Sixteen a year of this part are needed to take up the side play of a gear-cutting machine's column and of its vertical slide, at assembly and again after wear, under side forces of up to 7 kN from the cut and a further 20 kN from tilting and twisting: the slide's counterbalance pushes up with as much as 54 kN, 232 beside the slide's middle, and on the column the cut acts 1,750 ahead of the part's middle. It fills the room beside a hardened way, 63 high: on the way's side face runs a liner 3 thick, 50 high and 940 long, which is glued to the part, and the opposite wall slopes from 22.4 to 13 off the way over the same 940. At each end a screw with a head 38 across, its axis 12 behind the sloping wall, can shift the part by 10 along the way and lock it.

Side play of a few hundredths has to be set without shims, so the part is a long wedge. At 1:100, a shift of 1 along the way closes the play by 0.01, and the full 10 makes up 0.1 of wear. The slope is also too slight for a side force to drive the wedge out: (7 + 20) kN × 0.01 is only 270 N, a tenth of what friction holds at a coefficient of 0.1.

With the liner's 3 taken off, the room leaves the wedge 19.4 at one end and 10 at the other; it is milled 0.2 thicker, from 19.6 to 10.2, and scraped to fit. The thin end must still offer the screw something to push on: a head of 38, set 12 behind the wall, overlaps it by 7. At 62.8 high it slides freely in its room.

It is milled from continuously cast GJL-300 bar, because grey iron scrapes well and each wedge is scraped in to its own room. A wedge milled to the exact width of its room would leave nothing to scrape: 0.1 scraped off would use up the whole 10 of shift. The sloping face is therefore milled 0.2 proud, which at 1:100 stops the wedge 20 short of its place, and is scraped down until it sits there with the full 10 still in hand. The counterbalance tilts the slide with 54 kN × 0.232 m = 12.5 kN m, which the liners on the two sides take at opposite ends, 0.63 m apart: 20 kN each. The cut's side force twists the column about as hard, 7 kN × 1.75 m = 12.3 kN m, and its liners take 20 kN each too. Strength still decides nothing: with the cut's 7 kN on the same half of the liner, 27,000 / (470 × 50) = 1.15 MPa, and about twice that at its end.

The model, in CadQuery:

```python
"""Taper gib."""

import cadquery as cq

PLAY = 0.04
WAY_T = 60
LINER_T = 3
GIB_L = 940
GIB_T = 10
GIB_TAPER = 1 / 100
SCRAPING = 0.2  # left on the sloping face, to scrape the gib in to its room


def gib_back(y):
    return LINER_T + GIB_T + SCRAPING + (GIB_L / 2 - y) * GIB_TAPER


def gib_outline(length, face=LINER_T):
    return [(face, -length / 2), (gib_back(-length / 2), -length / 2), (gib_back(length / 2), length / 2), (face, length / 2)]


result = (
    cq.Workplane("XY", origin=(0, 0, -WAY_T - PLAY))
    .polyline(gib_outline(GIB_L))
    .close()
    .extrude(WAY_T + PLAY + LINER_T - 0.2)
)
```
